A 25.4 mm tube forms a rover's mast, and this part tops it: it carries a camera, a small flag and a landing place for a 0.5 kg drone. The drone's four arms are 14 mm wide, set in an X, with motors 113 mm from its centre on round 32 mm mounts, and 125 mm propellers; its body is 100 mm long and 40 mm wide, with corners rounded to 8 mm; it may land about 15 mm off line. The dome camera hangs facing down, in a case 46 mm square and 34 mm high, by two M3 threads 32 mm apart. Its USB plug needs a 14 mm hole into the mast. The flag has a 5 mm stick and cloth that reaches about 120 mm from it, and must stay clear of the propellers. It stands outdoors in wind and rain. One a year is enough.

Forks, a sideways socket and a cable way in one piece would take many set-ups to mill, so it is printed in PA12 powder. The loads are small: the drone weighs about 5 N.

A socket 32 mm deep, bored 25.9 mm, leaves a glue gap round the tube. A 7 mm plate reaches forward and puts drone and camera 68 mm ahead of the mast, which leaves 27 mm between camera and socket for the plug and its cable.

Four forks stand 71 mm from the drone's centre. Each opens 47 mm wide and narrows to a 15 mm slot, so an arm up to 16 mm off line still meets the slope. Measured along the arms, the drone's body reaches 46.2 mm from its centre and the forks begin at 62 mm, so the seated drone's body stands 15.8 mm inside them, enough for the 15 mm asked for. Its motor mounts stand 17 mm outside. Forks 62 mm from the centre would begin at 53 mm and catch a body that lands more than 6.8 mm off line, 8.2 mm short of the need.

The flag's socket points level backward from the back of the mast's socket, 15 mm below the plate, and the stick is glued in. A stick that stood up between the rear propellers would pass 15 mm from each, where a drone coming in off line could brush it. Worse, a side wind would blow the flag's cloth into a rear propeller, which can bring the drone down. The propellers turn 45 mm above the plate's underside, so the flag flies about 60 mm below them. Its cloth, 120 mm long, would have to rise 30° above level to reach them, against its own weight and the propellers' wash.

The part in FreeCAD (millimetres):

```python
"""Mast head. Z is the mast's axis, with heights from the ground under the rover; X points forward."""

import FreeCAD as App
import Part
from FreeCAD import Vector

CLEARANCE = {3: 3.4, 4: 4.5, 5: 5.5, 6: 6.6, 8: 9.0}  # ISO 273 medium
LEAD_IN = 0.5
PRINTED_GLUE = 0.5
UP = Vector(0, 0, 1)
DOWN = Vector(0, 0, -1)
PLUS_X = Vector(1, 0, 0)


def grid(x, y, z, centre=(0, 0)):
    """The corners of a rectangle, x and y from its centre."""
    return [(centre[0] + i * x, centre[1] + j * y, z) for i in (1, -1) if x or i > 0 for j in (1, -1) if y or j > 0]


PORT_D = 14
MAST_TUBE = 25.4
MAST_Z1 = 980
HEAD_SOCKET, HEAD_SOCKET_Z, PAD_Z, PAD_T, PAD_X = 35, 948, 1003, 7, 68
CRADLE_R, CRADLE_BLOCK, CRADLE_MOUTH, CRADLE_THROAT, CRADLE_TOP, DRONE_Z = 71, (18, 26), 47, 1025, 1043, 1022  # the forks clear the drone's body 15 mm off line
DRONE_ARM_W = 14
DOME_BOLTS = grid(0, 16, 0)
STICK_D = 5
PENNANT_X, PENNANT_DROP = -13, 15  # the bottom of the stick's hole, 2 mm short of the cable way, and how far it lies below the plate


def drilled(way, points, d, depth):
    return [Part.makeCylinder(d / 2, depth, Vector(*p), way * -1) for p in points]


def mouth(way, points, d, size=LEAD_IN):
    """A 45 degree chamfer at the mouth of a hole."""
    return [Part.makeCone(d / 2 + size, d / 2, size, Vector(*p), way * -1) for p in points]


def seat(way, points, d, depth):
    return drilled(way, points, d, depth) + mouth(way, points, d)


PENNANT_FOOT = Vector(PENNANT_X, 0, PAD_Z - PENNANT_DROP)  # it points level backward, so that the flag flies below the propellers


def make_mast_head():
    top, slot, lip = PAD_Z + PAD_T, (DRONE_ARM_W + 1) / 2, CRADLE_MOUTH / 2
    pad_centre = Vector(PAD_X, 0, 0)

    half = [(CRADLE_BLOCK[1] / 2, top), (CRADLE_BLOCK[1] / 2, CRADLE_THROAT), (lip + 3, CRADLE_TOP - 3), (lip + 3, CRADLE_TOP - 1), (lip + 1, CRADLE_TOP), (lip, CRADLE_TOP), (slot, CRADLE_THROAT), (slot, DRONE_Z)]
    outline = half + [(-y, z) for y, z in reversed(half)]
    # its vee leads one of the drone's arms down into the slot
    fork_x = PAD_X + CRADLE_R - CRADLE_BLOCK[0] / 2
    points = [Vector(fork_x, y, z) for y, z in outline]
    fork = Part.Face(Part.makePolygon(points + points[:1])).extrude(Vector(CRADLE_BLOCK[0], 0, 0))

    head = Part.makeCylinder(HEAD_SOCKET / 2, top - HEAD_SOCKET_Z, Vector(0, 0, HEAD_SOCKET_Z))
    head = head.makeChamfer(2, [e for e in head.Edges if e.BoundBox.ZMax < HEAD_SOCKET_Z + 1])

    neck = Part.makeBox(PAD_X, HEAD_SOCKET, PAD_T, Vector(0, -HEAD_SOCKET / 2, PAD_Z))
    pad = Part.makeBox(70, 70, PAD_T, Vector(PAD_X - 35, -35, PAD_Z))
    arm_length = 2 * CRADLE_R + CRADLE_BLOCK[0]
    arm = Part.makeBox(arm_length, CRADLE_BLOCK[1], PAD_T, Vector(PAD_X - arm_length / 2, -CRADLE_BLOCK[1] / 2, PAD_Z))
    arms = [arm.rotated(pad_centre, UP, angle) for angle in (45, 135)]
    forks = [fork.rotated(pad_centre, UP, angle) for angle in (45, 135, 225, 315)]
    pennant = Part.makeCylinder(6, 20, PENNANT_FOOT, PLUS_X * -1)
    head = head.multiFuse([neck, pad] + arms + forks + [pennant]).removeSplitter()

    holes = [Part.makeCylinder((STICK_D + 0.3) / 2, 20, PENNANT_FOOT, PLUS_X * -1)]
    holes += seat(DOWN, [(0, 0, HEAD_SOCKET_Z)], MAST_TUBE + PRINTED_GLUE, MAST_Z1 - HEAD_SOCKET_Z)
    holes += drilled(DOWN, [(0, 0, MAST_Z1)], 22, PAD_Z - MAST_Z1 - 3)
    holes += drilled(PLUS_X, [(HEAD_SOCKET / 2, 0, PAD_Z - 11)], PORT_D, HEAD_SOCKET / 2)
    holes += drilled(UP, [(PAD_X + x, y, top) for x, y, _ in DOME_BOLTS], CLEARANCE[3], PAD_T)
    for hole in holes:
        head = head.cut(hole)
    return head.removeSplitter()


result = make_mast_head()
Part.show(result)
```
